- Spacer at the nose of a small quadcopter frame; it holds floor and roof apart ahead of the camera.
- The plates' inner faces are 25 mm apart. Each has a 2.2 mm hole on the post's axis.
- An M2 screw enters each end by 4 mm and is undone often in classes.
- The nearest edge of a camera plate stands 2.3 mm behind the axis and 1 mm inboard of it, over the full height.
- The load is a share of 8 N from the battery, plus the screws' own pull.
- In plain view, indoors. Every gram counts.
- 2,000 a year.

The camera plate's edge sets the diameter. At 3.5 mm the post leaves about 0.75 mm to it, and still has 0.75 mm of wall outside an M2 thread; at 5 mm practically no gap would be left.

Threads that are undone often, in so thin a wall, call for a strong alloy, so I use 7075-T6. Steel would weigh almost three times as much for a load this small. A round post is turned and cut off from bar, 25 mm long, and tapped from both ends.

The thread is 5.2 mm deep for 4 mm of screw, so the tip doesn't bottom before the plate is tight. The drill goes to 6.4 mm to give the tap room, and the middle stays solid. Chamfers of 0.15 mm take off the burr and leave most of the end face to bear on the plates. Black anodising suits a visible part.

The model, in FreeCAD:

```python
"""Nose post."""

import FreeCAD as App
import Part
from FreeCAD import Vector
from math import radians, tan

PLATE = 2
ARM_THICK = 3
POST_SHORT = 20
ARM_Z = PLATE
REAR_Z = ARM_Z + ARM_THICK
DECK_Z = REAR_Z + PLATE
TOP_Z = DECK_Z + POST_SHORT
POST_LONG = TOP_Z - PLATE
M2, M3 = 2, 3
PITCH = {M2: 0.4, M3: 0.5}
POST_D = {M2: 3.5, M3: 5}
POST_CHAMFER = 0.15
TAP_DEPTH = {M2: 5.2, M3: 6.5}
DRILL_DEPTH = {M2: 6.4, M3: 8}
DRILL_POINT = 140


def post(thread, length):
    """A round post, tapped from both ends."""
    core = (thread - PITCH[thread]) / 2
    tapped, drilled = TAP_DEPTH[thread], DRILL_DEPTH[thread]
    body = Part.makeCylinder(POST_D[thread] / 2, length)
    rims = [e for e in body.Edges if isinstance(e.Curve, Part.Circle)]
    body = body.makeChamfer(POST_CHAMFER, rims)
    bore = Part.makeCylinder(thread / 2, tapped).multiFuse([
        Part.makeCylinder(core, drilled),
        Part.makeCone(core, 0, core / tan(radians(DRILL_POINT / 2)), Vector(0, 0, drilled)),
    ]).removeSplitter()
    far_bore = bore.rotated(Vector(0, 0, length / 2), Vector(1, 0, 0), 180)
    return body.cut(bore).cut(far_bore)


def make_nose_post():
    return post(M2, POST_LONG)


result = make_nose_post()
Part.show(result)
```
